Close the upper service opening in each end wall of an equipment tower on a field robot.

Datum: the middle of the wall; heights z above ground.
- The opening has upright sides at y = ±176 from z 1,264 to 1,342, then slopes in to y = ±135 at z 1,371.
- The wall has M5 threads at (±150, 1,253) and (±100, 1,382).
- A hinged hood closes on each side. The lower edge of its end runs from (±134, 1,402) to (±369, 1,232), and the panel must stay below that line.
- A shelf beneath ends at z 1,234. A bracket above starts at z 1,415.
- A fitter removes the panel to reach a gas regulator and hoses.
- It keeps off rain and thrown soil; the space behind is ventilated and needs no tight seal.
- It carries nothing. 4 are needed a year.

The hoods set the outline. A rectangle large enough for the opening would run under their ends, so the upper corners are cut off along the same slope, about 3 mm below the hoods' edges. The panel is 396 wide and reaches from z 1,242 to 1,393. It overlaps the opening by 22 at the sides, at the foot and at the top, enough to shed rain without a gasket.

Since it carries nothing, 2 mm DC01 sheet is sufficient. It is laser-cut and painted, with no folds, so it lies flat on the wall and either face can be the outside.

Four holes of 5.5 take the M5 screws. The lower pair is 300 apart and the upper pair 200, which follows the taper and keeps every hole 11 mm from the top or bottom edge.

The model, in CadQuery:

```python
"""Gable panel, drawn flat: x is the brief's y, y is its height z above ground, and the thickness runs along z."""

import cadquery as cq

SHEET = 2
CLEAR = {3: 3.4, 5: 5.5, 6: 6.6, 8: 9, 10: 11, 12: 13.5, 16: 16.5}
GABLE = [(198, 1242), (198, 1353), (143, 1393)]
GABLE_HOLES = [(-150, 1253), (150, 1253), (-100, 1382), (100, 1382)]


def mirrored(points):
    """A right half, bottom to top, closed by its mirror image."""
    return [*points, *((-x, y) for x, y in reversed(points))]


panel = (
    cq.Workplane("XY")
    .polyline(mirrored(GABLE))
    .close()
    .extrude(SHEET)
    .pushPoints(GABLE_HOLES)
    .circle(CLEAR[5] / 2)
    .cutThruAll()
)

result = panel
```
